We need the part that passes a robot pedestal's load into the concrete at each of its four corners, two left-handed and two right-handed. That is 1,600 a year.

Datum: the point where the outer faces of the two corner walls meet, x and y pointing outward. Both walls are 15 mm thick and lie inside those faces; the one along x ends at x 8, and inward of x −257 it reaches down to 4 mm above the floor. An inner wall rests at x −240 to −225. Four M20 anchor studs stand at (−219, 52), (−37, 52), (73, 17) and (73, −178).

When the arm brakes hard, one corner is lifted or pressed with up to 25 kN. The floor is hosed down. You have 200 mm of room outward from each wall face.

The plate has to spread 25 kN from two walls to four studs. The studs, the corner and the inner wall's end all lie within 360 by 360 mm, so it is a plain square, laser-cut from S235, which welds well and is cheap.

Thickness follows from bending. The two studs at x 73 take about half the load, 12.5 kN, at 73 mm from the wall's face. Over the 203 mm that this wall covers, 20 mm of plate sees 12,500 × 73 / (203 × 20² / 6) = 67 MPa. At 12 mm it would be 187 MPa, close to yield.

The four holes are drilled 22 mm, which leaves the studs some play. Both faces are alike, so the same plate turned over serves the other hand. The outline is chamfered by 0.5 mm on both faces, so that paint holds on the edges.

The part in FreeCAD (millimetres):

```python
"""Foot plate, for a corner where x and y point outward. The origin is the plate's middle, at half its thickness and at (-72, -38) from the point where the walls' outer faces meet."""

import FreeCAD as App
import Part
from FreeCAD import Vector

EDGE_BREAK = 0.5  # on the open edges of plates and flanges
CLEAR = {3: 3.4, 4: 4.5, 5: 5.5, 6: 6.6, 8: 9, 10: 11, 12: 13.5, 16: 17.5, 20: 22, 24: 26}  # ISO 273
FOOT_SIDE = 360
FOOT_THICK = 20
ANCHORS_SHORT, ANCHORS_LONG = [(-147, 90), (35, 90)], [(145, 55), (145, -140)]  # from the plate's middle


def break_edges(plate, size=EDGE_BREAK):
    """Chamfers a flat piece's outline on both faces."""
    box = plate.BoundBox
    edges = [e for e in plate.Edges if min(abs(e.CenterOfMass.z - box.ZMin), abs(e.CenterOfMass.z - box.ZMax)) < 0.01]
    return plate.makeChamfer(size, edges)


def drill(plate, spots, d):
    tools = [Part.makeCylinder(d / 2, FOOT_THICK + 2, Vector(x, y, -FOOT_THICK / 2 - 1)) for x, y in spots]
    return plate.cut(tools)


def foot_blank():
    blank = Part.makeBox(FOOT_SIDE, FOOT_SIDE, FOOT_THICK, Vector(-FOOT_SIDE / 2, -FOOT_SIDE / 2, -FOOT_THICK / 2))
    corners = [e for e in blank.Edges if abs(e.CenterOfMass.z) < 0.01]
    return blank.makeFillet(4, corners)


plate = foot_blank()
plate = break_edges(plate)
plate = drill(plate, ANCHORS_SHORT + ANCHORS_LONG, CLEAR[20])

result = plate
Part.show(result)
```
